Two inductive safety switches tell the saw's controller whether its hood is shut or fully open. Each needs a target that rides on the hood. One design should serve both, so we need 80 a year.

The switch reads steel at 1 to 6 mm. Its sensing face is 20 mm wide and 18 mm high. In the reading position, the face of the hood's upright, a 10 mm stainless plate, stands parallel to it and 13 mm off. The upright has an M5 thread exactly opposite the middle of the sensing face. When shut, the hood may lean up to 2 mm away from the switch.

The hood travels 900 mm at 150 mm/s. On the way, the target passes rubber lips that end 3 mm further from the upright than the switch does. Guide carriages run beside it, 24 mm from the thread's axis. Coolant mist and splashes reach the place.

The target has to bridge most of the 13 mm between upright and switch. At 10.5 mm high it leaves a gap of 2.5 mm, or 4.5 mm when the hood leans, both inside the switch's 1 to 6 mm. The rubber lips stay 5.5 mm away.

It is a plain disc turned from C45 bar, since the switch reads steel, and nickel-plated against the coolant. A round target needs no alignment when it is screwed on. Its diameter of 24 mm reaches 2 mm past the sensing face on each side and 3 mm above and below, and stays 12 mm clear of the carriages.

One M5 screw holds it through a 5.5 mm hole. The 10 mm counterbore is 7 mm deep, so a 5 mm high cap head ends 2 mm below the face and cannot come nearer to the switch than the target itself. Under the head 3.5 mm of steel remain.

The model, in OpenSCAD:

```openscad
// Hood flag.

$fn = 96;

FLAG_H = 10.5;
CLEAR = 5.5;
eps = 0.01;

difference() {
    cylinder(d = 24, h = FLAG_H);
    translate([0, 0, -eps])
        cylinder(d = CLEAR, h = FLAG_H + 2 * eps);
    translate([0, 0, 3.5])
        cylinder(d = 10, h = FLAG_H - 3.5 + eps);
}
```
